- Purpose: turn the tilting head of a welding positioner through 90° when a hand-driven worm turns.
- Datum: outer face of the head's 10 mm steel end plate, and the tilt axis. The plate may be drilled and tapped.
- Trunnion: 51.95 mm diameter on the axis, with a weld of about 5 mm round its root.
- Worm: single start, right hand, 40 mm pitch diameter, 45 mm over the thread, 7.87 mm axial pitch, 20° flanks. Its axis lies 23 mm out from the datum and passes the tilt axis at 135.2 mm, nearest at 16° to the rear of straight down. It rises 16° toward the rear.
- Travel: from level, the part's lower side swings 90° to the rear.
- End stop: a fixed 16 mm pin at radius 80 mm on the worm's side, its tip 27 mm from the datum. It must stop both ends.
- Room: a fixed bracket 40 mm out. With the head level, a table turns 113 mm above the axis.
- Torque 580 N m; greased monthly; open to dust.
- 300 a year.

The worm's pitch and distance give 92 teeth on a 115.2 mm radius. A full wheel would reach 119 mm up and strike the table, so I make half a wheel with 48 tooth gaps. With the head upright, the mesh is still 18° from the cut edge.

At 580 N m the teeth carry 5 kN. The 28 mm rim is throated round the worm, so each tooth bears across its width and not at a point. Ductile iron is strong enough for slow, greased hand work. Sand casting gives the half disc and its 110 mm hub, and the teeth are then hobbed, with a hob that matches the worm.

Four M10 screws on an 82 mm circle clamp the hub to the end plate. Two 10 mm pins could carry the torque alone, at 7 kN each. A 6 mm chamfer in the bore clears the weld.

The stop groove in the outer face is 18 mm wide and 12 mm deep. Its ends meet the pin at 0 and 90°.

The part in FreeCAD (millimetres):

```python
"""Tilt sector. Half of a throated worm wheel, whose teeth bear on the worm right across.

z runs outward along the tilt axis, from the worm's plane; the end plate's outer face is at z = -23.
With the head level, x points to the rear and y up.
"""

import FreeCAD as App
import Part
from FreeCAD import Vector
from math import asin, atan2, cos, degrees, hypot, pi, radians, sin, sqrt, tan

CLEAR = {3: 3.4, 4: 4.5, 5: 5.5, 6: 6.6, 8: 9, 10: 11, 12: 13.5}
TILT_RANGE = 90
TRUNNION_D = 52
HEAD_RIGHT = 180
WORM_M, SECTOR_TEETH, SECTOR_W = 2.5, 92, 28
WORM_D, SECTOR_BACKLASH = 40, 0.2
WORM_X, WORM_SLOPE = 203, 16
WORM_LEAD_ANGLE = degrees(asin(WORM_M / WORM_D))
WORM_LEAD = pi * WORM_M / cos(radians(WORM_LEAD_ANGLE))
SECTOR_R = SECTOR_TEETH * WORM_LEAD / (2 * pi)
WORM_CENTRES = SECTOR_R + WORM_D / 2
SECTOR_GAPS, GAP_STEP = 48, 360 / SECTOR_TEETH
SECTOR_RIM_R, THROAT_R = SECTOR_R + 1.6 * WORM_M, WORM_D / 2 - WORM_M
WORM_TIP_D = WORM_D + 2 * WORM_M
SECTOR_RISE = 5
SECTOR_HUB_D, SECTOR_FILLET, SECTOR_PCD, SECTOR_SEAT, SECTOR_SINK_D = 110, 12, 82, 20, 18
SECTOR_PIN_D = 10
WELD_ROOM = 6
SECTOR_BACK = HEAD_RIGHT - WORM_X
STOP_R = 80
STOP_ANGLE = WORM_SLOPE - 90
STOP_D = 16
STOP_GROOVE = 12
STOP_GROOVE_W = 18
STOP_SLACK = degrees((STOP_GROOVE_W - STOP_D) / 2 / STOP_R)
STOP_ARC = (STOP_ANGLE - TILT_RANGE + STOP_SLACK, STOP_ANGLE - STOP_SLACK)
UP = Vector(0, 0, 1)


def polar(r, angle):
    return r * cos(radians(angle)), r * sin(radians(angle))


def circle_of(pcd, count, start=0):
    return [polar(pcd / 2, start + 360 * k / count) for k in range(count)]


def drill(d, z, depth, spots):
    """Cylinders to cut, from z upward."""
    return [Part.makeCylinder(d / 2, depth, Vector(x, y, z)) for x, y in spots]


def sector_outline(r, z):
    hub_r = SECTOR_HUB_D / 2
    rim_angle = degrees(asin(SECTOR_RISE / r))
    rim_x = r * cos(radians(rim_angle))
    # centres of the fillets between the hub and the straight edges
    fillet_angle = degrees(asin((SECTOR_RISE + SECTOR_FILLET) / (hub_r + SECTOR_FILLET)))
    x, y = polar(hub_r + SECTOR_FILLET, fillet_angle)
    return Part.Face(Part.Wire([
        Part.makeCircle(r, Vector(0, 0, z), UP, 180 - rim_angle, 360 + rim_angle),
        Part.makeLine(Vector(rim_x, SECTOR_RISE, z), Vector(x, SECTOR_RISE, z)),
        Part.makeCircle(SECTOR_FILLET, Vector(x, y, z), UP, 180 + fillet_angle, 270),
        Part.makeCircle(hub_r, Vector(0, 0, z), UP, fillet_angle, 180 - fillet_angle),
        Part.makeCircle(SECTOR_FILLET, Vector(-x, y, z), UP, 270, 360 - fillet_angle),
        Part.makeLine(Vector(-x, SECTOR_RISE, z), Vector(-rim_x, SECTOR_RISE, z)),
    ]))


def stop_groove(z):
    """Its ends meet the stop pin."""
    start, end = STOP_ARC
    r = STOP_GROOVE_W / 2
    return Part.Face(Part.Wire([
        Part.makeCircle(STOP_R + r, Vector(0, 0, z), UP, start, end),
        Part.makeCircle(r, Vector(*polar(STOP_R, end), z), UP, end, end + 180),
        Part.makeCircle(STOP_R - r, Vector(0, 0, z), UP, start, end),
        Part.makeCircle(r, Vector(*polar(STOP_R, start), z), UP, start + 180, start + 360),
    ]))


def gap_flank(side, z):
    """Foot, middle and tip of a flank of the sector's tooth gap on +x, as the worm's thread generates it in the section at z."""
    def spot(share):
        reach = share * sqrt((WORM_TIP_D + SECTOR_BACKLASH) ** 2 / 4 - z ** 2)  # from the worm's axis toward the sector's
        r, rise = hypot(reach, z), WORM_LEAD / (2 * pi)
        thread = side * (WORM_LEAD / 4 + SECTOR_BACKLASH / 2 - (r - WORM_D / 2) * tan(radians(20))) + rise * atan2(z, reach)
        contact = (reach - WORM_D / 2) / (side * tan(radians(20)) * reach / r + rise * z / r ** 2)  # where its normal meets the pitch point
        return polar(hypot(WORM_CENTRES - reach, contact), degrees(atan2(contact, WORM_CENTRES - reach) + (thread - contact) / SECTOR_R))

    return [spot(share) for share in (1, 0.86, 0.72)]


def gap_root(z):
    """Rounded from foot to foot, and clear of the worm's tip."""
    (x0, y0), (x1, y1) = (gap_flank(side, z)[0] for side in (-1, 1))
    clearance = 0.25 * WORM_M / cos(asin(2 * z / WORM_TIP_D))
    return [(x0, y0), ((x0 + x1) / 2 - clearance, (y0 + y1) / 2), (x1, y1)]


def sector_gap():
    sections = []
    for k in range(-4, 5):
        z = k * (SECTOR_W + 1) / 8
        low, high, root = [[Vector(x, y, z) for x, y in points]
                           for points in (gap_flank(-1, z), gap_flank(1, z), gap_root(z))]
        curves = [
            Part.Arc(*root),
            Part.Arc(*high),
            Part.LineSegment(high[2], low[2]),
            Part.Arc(low[2], low[1], low[0]),
        ]
        sections.append(Part.Wire([curve.toShape() for curve in curves]))
    return Part.makeLoft(sections, True, False, False, 8)


gap = sector_gap()
sector = sector_outline(SECTOR_RIM_R, -SECTOR_W / 2).extrude(Vector(0, 0, SECTOR_W))
hub = Part.makeCylinder(SECTOR_HUB_D / 2, -SECTOR_W / 2 - SECTOR_BACK, Vector(0, 0, SECTOR_BACK))
sector = sector.fuse(hub).removeSplitter()

throat = Part.makeTorus(WORM_CENTRES, THROAT_R).rotated(Vector(0, 0, 0), UP, 90)
sector = sector.cut(throat)
first_gap = -90 - GAP_STEP * (SECTOR_GAPS - 1) / 2
sector = sector.cut([gap.rotated(Vector(0, 0, 0), UP, first_gap + GAP_STEP * k) for k in range(SECTOR_GAPS)])

sector = sector.cut(Part.makeCylinder(TRUNNION_D / 2, SECTOR_W / 2 - SECTOR_BACK, Vector(0, 0, SECTOR_BACK)))
sector = sector.cut(Part.makeCone(TRUNNION_D / 2 + WELD_ROOM, TRUNNION_D / 2, WELD_ROOM, Vector(0, 0, SECTOR_BACK)))  # clears the trunnion's weld
sector = sector.cut(drill(CLEAR[10], SECTOR_BACK, SECTOR_SEAT, circle_of(SECTOR_PCD, 4, 45)))
sector = sector.cut(drill(SECTOR_SINK_D, SECTOR_BACK + SECTOR_SEAT, SECTOR_W, circle_of(SECTOR_PCD, 4, 45)))
sector = sector.cut(drill(SECTOR_PIN_D, -SECTOR_W, 2 * SECTOR_W, circle_of(SECTOR_PCD, 2)))
sector = sector.cut(stop_groove(SECTOR_W / 2).extrude(Vector(0, 0, -STOP_GROOVE)))

result = sector
Part.show(result)
```
